Enclose the bay where a floor robot parks in its washing dock, and carry the dock's units overhead; datum is the floor under the robot's centre, y rearward, in mm. The robot, 333 round and 97 high, stands 11.3 up on a ramp, nose 3° down, and 172 behind its centre, at heights taken square to the plane it stands on, meets a level 30 dust pipe (height 37) and, in line with the tilted robot, 6-wide charging pins (x ±43.9, height 41), an 8 nozzle (x −26, height 62) and a 26×10 beacon (height 63.5). Neighbours are the dock's round-cornered tower (3 thick, 356 to 358 wide, y −12 to 215), the base (z 5.2; screws (±163,104), (±139,138), (±108,165)), 0.7 kg of mains and 68 °C water units (z 143.7; screws (±121.5,66), (±162.5,66), (±135,88), (±135,126), (24,140), (112,140), (−84,136), (−40,136)), a bag chamber bearing a 0.95 kg motor (underside z 148 at y 37.6, rising 0.5° to its rear at y 112; screws x ±100, z 141.5, facing y 37.6), and a tray 154 wide reaching y 204, served by a 22.2-bore air tube (64,192), 7-bore waste hose (−63,192), 4-bore hoses (−42,190), (26,198), (42,198) and an 8 probe (32,185); 60,000 yearly.

Mains units and hot water sit directly on this piece, so I choose flame-retardant PC-ABS, and mould it in one with 2.2 mm walls. The side walls close in toward the rear, following the round robot.

The rear wall leans with the robot by 3°, so pins, nozzle and beacon meet it squarely; the pipe runs level, 3° off square. All their holes are cut level. It is notched at the foot for the tray. Behind it a shelf at z 28 covers the tray's tail and carries the hose spigots; the waste spigot runs on down to z 4.8.

The roof is at 133.5 to 135.7. Twelve bosses 8 mm high bring the units to their level, and two ribs come up to the chamber's underside at y 60; they are level and it rises, so at y 108 they stand 0.4 clear of it. The gate's pip is as high, but stands 8 behind the chamber and carries nothing. The chamber's two screws run level, so their bosses lie along the roof and are cored from below, through it. Six bosses at the foot take the base's screws from below. The inner corner between walls and roof has a 1.1 mm radius, half the wall.

CAD program (CadQuery, mm):

```python
"""Bay liner. The dark walls and ceiling of the bay."""

from math import cos, radians, sin, tan
import cadquery as cq

WALL = 2.2
DRAFT = 0.5
SHUT_OFF = 3  # the draft of a notch, where one half of the mould shuts on the other
CORNER, RIB_ROOT = WALL / 2, 0.6  # inside radii between walls, and at the foot of a rib
LEAD_IN = 0.3
LARGE_PILOT, LARGE_BOSS = 2.3, 6.0  # ST2.9
TILT = 3  # the ramp's slope
RAMP_MID = 11.3  # the ramp's height under the robot's centre
BODY_R = 166.5
GATE_RELIEF = 0.7


def polar(r, angle, about=(0, 0)):
    return about[0] + r * cos(radians(angle)), about[1] + r * sin(radians(angle))


def both(*points):
    """The points, each followed by its mirror image across x = 0."""
    return [(side * p[0], *p[1:]) for p in points for side in (1, -1)]


DOCK_Z = 63.5
PORT_Z = 37
CONTACT_AT = 15.3
CONTACT_Z = 33
REFILL = (-26, 62)
TOWER_HALF = 178
TOWER_FRONT = -12
TOWER_REAR = 215
TOWER_WALL = 3
FRONT_CORNER, REAR_CORNER = (94, 53), (68, 38)  # the two arcs that blend each corner
BAY_HALF = 166.6
BASE = 3
BASE_TOP = BASE + WALL
CEILING = 133.5
CEILING_TOP = CEILING + WALL
BAY_REAR = 172
SHELF = 28
LINER_SCREWS = both((163, 104), (139, 138), (108, 165))
DRYING_TUBE, WASH_NOZZLE, WASTE_PICKUP = (64, 192), (-42, 190), (-63, 192)
DRAIN_NOZZLE = (26, 198)
EXHAUST_NOZZLE = (42, 198)
TRAY_PROBE = (32, 185)
SUMP_FLOOR = 3
LINER_PIP = (0, 120)
CHAMBER = (-116, 116, 148, 272)
FRAME_Y = 35.4
FRAME_SCREWS = both((100, 141.5))
DUST_DUCT_D = 30
UNIT_Z = CEILING_TOP + 8
DRYER = (68, 140)
VALVE = (-62, 136)
UNIT_SCREWS = [*both((121.5, 66), (162.5, 66), (135, 88), (135, 126)), *[(x + side * ear, y) for (x, y), ear in ((DRYER, 44), (VALVE, 22)) for side in (1, -1)]]
ROBOT = cq.Location((0, 0, RAMP_MID), (1, 0, 0), TILT)

SLOPE = tan(radians(DRAFT))
OUTSIDE = 300  # a cut that runs out into the open


def level(z, at=(0, 0)):
    return cq.Workplane("XY", origin=(*at, z))


def turned(profile, points=((0, 0),)):
    """Solids of revolution about z, from a profile of (r, z)."""
    solid = cq.Workplane("XZ").polyline(profile).close().revolve(360, (0, 0, 0), (0, 1, 0)).val()
    return cq.Workplane("XY").pushPoints(points).eachpoint(lambda loc: solid.moved(loc))


def lying_boss(body, x, z, root, y0, y1):
    """A boss along y that grows out of the level wall at height root, cored through that wall from its other face; its pilot hole runs from y0 to y1."""
    middle = (x, (y0 + y1) / 2)
    block = level(root, middle).rect(6.3, y1 - y0).extrude(z + 3.1 - root, taper=DRAFT)
    barrel = cq.Workplane("XZ", origin=(x, y0 - 1, root)).slot2D(2 * (z - root) + 6.3, 6.3, 90).extrude(-(y1 - y0 + 2))
    pin = cq.Workplane("XZ", origin=(x, y0 - 1, z)).circle(LARGE_PILOT / 2).extrude(-(y1 - y0 - 0.2))
    core = level(root - 3, middle).rect(2.6, y1 - y0 - 3.6).extrude(z - 2.9 - (root - 3), taper=DRAFT)
    return body.union(block.intersect(barrel)).cut(pin).cut(core)


CHARGING_PINS = both(((BODY_R - 0.2) * sin(radians(CONTACT_AT)), CONTACT_Z + 8))  # x, z
FRONT_STEP, REAR_STEP = ((large - small) * cos(radians(45)) for large, small in (FRONT_CORNER, REAR_CORNER))
TOWER_SEAM = TOWER_REAR - REAR_CORNER[0] + REAR_STEP  # the y at which the tower is widest
BAY_PLAN = [(BAY_HALF + 1, -40), (BAY_HALF + 1, 75), (142, 125), (72, 186)]


def tower_corners(inset):
    """The arcs of the +x side, as centre, radius, start and span. Each corner is blended from two; the side widens toward the rear by the shell's draft."""
    lean = DRAFT + 0.05
    front = (TOWER_HALF - FRONT_CORNER[1], TOWER_FRONT + FRONT_CORNER[0] - FRONT_STEP)
    rear = (front[0] + (FRONT_CORNER[1] - REAR_CORNER[1]) / cos(radians(lean)) + (TOWER_SEAM - front[1]) * tan(radians(lean)), TOWER_SEAM)
    return [((front[0] - FRONT_STEP, front[1] + FRONT_STEP), FRONT_CORNER[0] - inset, -90, 45), (front, FRONT_CORNER[1] - inset, -45, 45 - lean),
            (rear, REAR_CORNER[1] - inset, -lean, 45 + lean), ((rear[0] - REAR_STEP, rear[1] - REAR_STEP), REAR_CORNER[0] - inset, 45, 45)]


def tower(inset, height):
    a, b, c, d = [[polar(r, start + t * span, centre) for t in (0, 0.5, 1)] for centre, r, start, span in tower_corners(inset)]
    return (
        cq.Workplane("XY")
        .moveTo(0, a[0][1])
        .lineTo(*a[0])
        .threePointArc(a[1], a[2])
        .threePointArc(b[1], b[2])
        .lineTo(*c[0])
        .threePointArc(c[1], c[2])
        .threePointArc(d[1], d[2])
        .lineTo(0, d[2][1])
        .close()
        .extrude(height)
        .mirror("YZ", union=True)
    )


def on_rear_wall(x, z):
    """A workplane (x, z) in the rear wall, at a point given in the robot's frame."""
    return cq.Workplane("XZ", origin=(ROBOT * cq.Location((x, BAY_REAR + WALL / 2, z))).toTuple()[0])


def bay_outline(half):
    return level(BASE_TOP).polyline(half + [(-x, y) for x, y in half[::-1]]).close()


def walls(grow, top, corner):
    half = [(x + grow * dx, y + grow * dy) for (x, y), (dx, dy) in zip(BAY_PLAN, ((1, 0), (1, 0.24), (0.8, 0.62), (0.65, 0.76)))]
    leaning = (
        cq.Workplane("XY")
        .box(400, BAY_REAR + grow + 100, 250, centered=False)
        .translate((-200, -100, -50))
        .rotate((0, 0, 0), (1, 0, 0), TILT)
        .translate((0, 0, RAMP_MID))
    )
    room = bay_outline(half).extrude(top - BASE_TOP, taper=DRAFT).intersect(leaning)
    return room.faces(">Z").edges().fillet(corner)


shelf_front = BAY_REAR * cos(radians(TILT))
part = walls(WALL, CEILING_TOP, 1.5).intersect(tower(TOWER_WALL + 0.7, CEILING_TOP)).cut(walls(0, CEILING, CORNER))

# the open front, and the notch that the wash tray passes through
part = part.cut(level(0, (0, (32.4 - OUTSIDE) / 2)).rect(2 * OUTSIDE, OUTSIDE + 32.4).extrude(CEILING, taper=DRAFT))
part = part.cut(level(0, (0, (160 + OUTSIDE) / 2)).rect(160.4, OUTSIDE - 160).extrude(SHELF, taper=SHUT_OFF))

# a shallow dish for the vestige of the neighbouring piece's gate
part = part.cut(turned([(0, CEILING_TOP), (7, CEILING_TOP), (3.5, CEILING_TOP - GATE_RELIEF), (0, CEILING_TOP - GATE_RELIEF)], [(0, FRAME_Y + WALL / 2)]))

shelf = (
    level(SHELF)
    .polyline([(-78.8, shelf_front + 1), (78.8, shelf_front + 1), (78.8, 207), (-78.8, 207)])
    .close()
    .extrude(WALL)
    .edges("|Z and >Y")
    .fillet(5)
)
part = part.union(shelf)
part = part.edges(cq.selectors.NearestToPointSelector((0, shelf_front + WALL, SHELF + WALL))).fillet(CORNER)

bay = bay_outline(BAY_PLAN).extrude(WALL)
for x, y in LINER_SCREWS:
    tab = cq.Workplane(cq.Plane(origin=(x, y, BASE_TOP), xDir=(-x, -y, 0), normal=(0, 0, 1))).rect(10, 7, centered=(False, True)).extrude(WALL)
    part = part.union(tab.cut(bay))
part = part.union(level(BASE_TOP).pushPoints(LINER_SCREWS).circle((LARGE_BOSS + 1.2) / 2).extrude(10, taper=DRAFT))
pilot = LARGE_PILOT / 2
part = part.cut(turned([(0, BASE_TOP), (pilot + LEAD_IN, BASE_TOP), (pilot, BASE_TOP + LEAD_IN), (pilot, BASE_TOP + 8.5), (0, BASE_TOP + 8.5)], LINER_SCREWS))

# spigots for warm air, hot water, waste water, the tank well's drain and the air pump's exhaust
for at, r, below in ((DRYING_TUBE, 11, 0), (WASH_NOZZLE, 2.4, 0), (WASTE_PICKUP, 4.2, SHELF - SUMP_FLOOR - 1.8), (DRAIN_NOZZLE, 2.4, 0), (EXHAUST_NOZZLE, 2.4, 0)):
    lean = 0.01 * below
    foot = [(r + 0.2 - lean, SHELF - below)] if below else []
    spigot = turned([(r - 1.2, SHELF - below), *foot, (r + 0.2, SHELF), (r + 0.2, SHELF + WALL), (r, SHELF + WALL), (r - 0.1, SHELF + 10), (r - 1.2, SHELF + 10)], [at])
    passage = level(SHELF - below, at).circle((2 * r - 2.3 + 0.018 * (below + 10)) / 2).extrude(below + 10, taper=DRAFT)
    part = part.union(spigot).cut(passage)
part = part.cut(level(SHELF - 1, TRAY_PROBE).circle(8.1 / 2).extrude(4))

# the emptying port, the contacts, the refill nozzle and the beacon's window
part = part.cut(on_rear_wall(0, PORT_Z).circle((DUST_DUCT_D + 0.3) / 2).extrude(3, both=True))
for x, z in CHARGING_PINS:
    part = part.cut(on_rear_wall(x, z).circle(6.3 / 2).extrude(3, both=True))
part = part.cut(on_rear_wall(*REFILL).circle(8 / 2).extrude(3, both=True))
part = part.cut(on_rear_wall(0, DOCK_Z).rect(26, 10).extrude(3, both=True).edges("|Y").fillet(2))

for x, z in FRAME_SCREWS:
    part = lying_boss(part, x, z, CEILING_TOP, FRAME_Y + WALL, FRAME_Y + WALL + 10)

rib_top = CHAMBER[2] + 0.18
part = part.union(level(CEILING_TOP).pushPoints([(-60, 84), (60, 84)]).rect(1.8, 48).extrude(rib_top - CEILING_TOP, taper=DRAFT))
part = part.edges(cq.selectors.BoxSelector((-62, 59, CEILING_TOP - 0.1), (62, 109, CEILING_TOP + 0.1), boundingbox=True)).fillet(RIB_ROOT)
part = part.union(turned([(0, CEILING_TOP), (2.2, CEILING_TOP), (2, rib_top), (0, rib_top)], [LINER_PIP]))  # gate pip

# screw bosses; a drafted pilot hole has its size half way down
depth = 8.6
taper = depth / 2 * SLOPE
part = part.union(level(CEILING_TOP).pushPoints(UNIT_SCREWS).circle(LARGE_BOSS / 2 + (UNIT_Z - CEILING_TOP) * SLOPE).extrude(UNIT_Z - CEILING_TOP, taper=DRAFT))
part = part.cut(turned([(0, UNIT_Z), (pilot + LEAD_IN, UNIT_Z), (pilot + taper, UNIT_Z - LEAD_IN), (pilot - taper, UNIT_Z - depth), (0, UNIT_Z - depth)], UNIT_SCREWS))

result = part
```
